Top rear member of the glazed hood over a welding cell, 2150 mm long. The roof is put together on the bench, two panes and all, then lowered onto the posts and screwed down from above.

At mid-length and 1060 mm either side, two things meet this member. From below comes a 30 mm square post with an M6 thread up its middle. From the front comes a 30 mm square roof bar with an M6 thread in its end, 18 deep. The bars must be tightened on the bench, before the posts are there.

Panes 5 mm thick enter it 6.5 mm deep along its length, from below for the rear wall and from the front for the roof. They grow when warm. Each roof pane weighs about 6 kg. Nothing should stand out on top or behind. One a cell, 12 cells a year.

Grooves on two sides point to slotted profile again and again in a hood like this: 30 x 30 in 6063-T6, sawn to 2150 mm. Its slots are 9 mm deep and leave the panes 2.5 mm to grow.

The bars are the awkward joint. I hold each with a button-head M6 whose head sits inside the front slot, behind the lips, so the slot itself is the fastening and nothing stands out. To turn that screw, a 5.5 mm hole runs through the rail from back to front at each bar, and a 4 mm key goes in from behind.

The post screws cross those same three places from above. That works because of the order: the bars are tightened on the bench, and the post screws go in only after the roof is on. Their counterbores are 10 mm deep, which seats the heads on the solid core and 4 mm below the surface. The rail is anodised.

CAD program (FreeCAD, mm):

```python
"""Rear head rail."""

import FreeCAD as App
import Part
from FreeCAD import Vector

FRONT = Vector(0, -1, 0)
UP = Vector(0, 0, 1)
CLEAR = {3: 3.4, 4: 4.5, 5: 5.5, 6: 6.6, 8: 9, 10: 11}
SINK = {3: 6.5, 4: 7.8, 5: 9.5, 6: 11, 8: 14, 10: 18}
WIDTH = 2150
PROFILE, PROFILE_CORNER, PROFILE_BORE = 30, 2, 5
SLOT, SLOT_LIP, SLOT_WIDE, SLOT_DEEP, SLOT_FLOOR = 6.2, 2.5, 15, 9, 7
POST_X = WIDTH / 2 - PROFILE / 2
HOOD_SINK = 10


def holes(shape, points, way, d, depth):
    """Holes into a face that looks along way."""
    return shape.cut([Part.makeCylinder(d / 2, depth, p - way * depth, way) for p in points])


def counterbored(shape, points, way, m, depth, sink):
    shape = holes(shape, points, way, CLEAR[m], depth)
    return holes(shape, points, way, SINK[m], sink)


def profile(length):
    """A length of hood profile along X, centred."""
    edge, run = PROFILE / 2, (SLOT_WIDE - SLOT_FLOOR) / 2
    bar = Part.makeBox(length, PROFILE, PROFILE, Vector(-length / 2, -edge, -edge))
    bar = bar.makeFillet(PROFILE_CORNER, [e for e in bar.Edges if abs(e.Length - length) < 1e-6])

    side = [(edge, SLOT / 2), (edge - SLOT_LIP, SLOT / 2), (edge - SLOT_LIP, SLOT_WIDE / 2),
            (edge - SLOT_DEEP + run, SLOT_WIDE / 2), (edge - SLOT_DEEP, SLOT_FLOOR / 2)]
    outline = side + [(x, -y) for x, y in reversed(side)]
    points = [Vector(-length / 2, x, y) for x, y in outline]
    slot = Part.Face(Part.makePolygon(points + points[:1])).extrude(Vector(length, 0, 0))
    slots = [slot.rotated(Vector(0, 0, 0), Vector(1, 0, 0), 90 * i) for i in range(4)]
    bore = Part.makeCylinder(PROFILE_BORE / 2, length, Vector(-length / 2, 0, 0), Vector(1, 0, 0))
    return bar.cut(slots + [bore])


def along(xs, y, z):
    return [Vector(x, y, z) for x in xs]


EDGE = PROFILE / 2
POST_XS = (-POST_X, 0, POST_X)


def long_rail():
    """A front or rear rail, drawn with its outer face up: the posts are screwed through it."""
    rail = profile(WIDTH)
    rail = counterbored(rail, along(POST_XS, 0, EDGE), UP, 6, PROFILE, HOOD_SINK)
    rail = holes(rail, along(POST_XS, -EDGE, 0), FRONT, 5.5, PROFILE)  # for the key that tightens the roof bars
    return rail.removeSplitter()


result = long_rail()
Part.show(result)
```
